We need a carrier for the coil of an electromagnetic holding brake, 20,000 a year. It goes into a ring-shaped groove in an iron body, 62 mm inside, 82 mm outside and 13 mm deep, and must stay below the groove's mouth, because a steel plate closes on it. It carries 590 turns of 0.335 mm enamelled wire, is potted in place, and sits in iron that reaches about 115 °C.

The wire decides the walls. 590 turns hold 52 mm² of bare copper, and the groove's section is only 20 / 2 × 13 = 130 mm², so the plastic has to be thin and still insulate from the iron. I mould it in PBT-GF30 V0, which stays stiff at 115 °C.

- Bore 62.4 and outside 81.6 leave 0.2 a side in the groove for potting.
- The length is 12.4, so the top lies 0.6 below the groove's mouth.
- Flanges are 1.1 thick at the rim and the core about 1.3. That leaves a channel some 8.3 deep and 10 wide, of which copper fills about 63 %, so the wire must be laid in neat layers.
- The flanges thicken slightly towards the core, as draft for the two slides that form the channel. The bore is tapered by 0.15 so that it leaves its core.
- Inside corners of the channel have a 0.4 radius.

The part in CadQuery (millimetres):

```python
"""Brake bobbin."""

import cadquery as cq

COIL_ID = 62
COIL_OD = 82
COIL_DEPTH = 13
BOBBIN_T = 1.1

BOBBIN_ID, BOBBIN_OD, BOBBIN_L = COIL_ID + 0.4, COIL_OD - 0.4, COIL_DEPTH - 0.6

bore, core, rim, wall = BOBBIN_ID / 2, BOBBIN_ID / 2 + BOBBIN_T + 0.2, BOBBIN_OD / 2, BOBBIN_T
spool = [
    (bore, 0),
    (rim, 0),
    (rim, wall),
    (core, wall + 0.15),
    (core, BOBBIN_L - wall - 0.15),
    (rim, BOBBIN_L - wall),
    (rim, BOBBIN_L),
    (bore + 0.15, BOBBIN_L),
]
bobbin = (
    cq.Workplane("XZ")
    .polyline(spool)
    .close()
    .revolve(360, (0, 0, 0), (0, 1, 0))
    # both corners at the foot of the flanges, on the core
    .edges(cq.selectors.RadiusNthSelector(2))
    .fillet(0.4)
)

result = bobbin
```
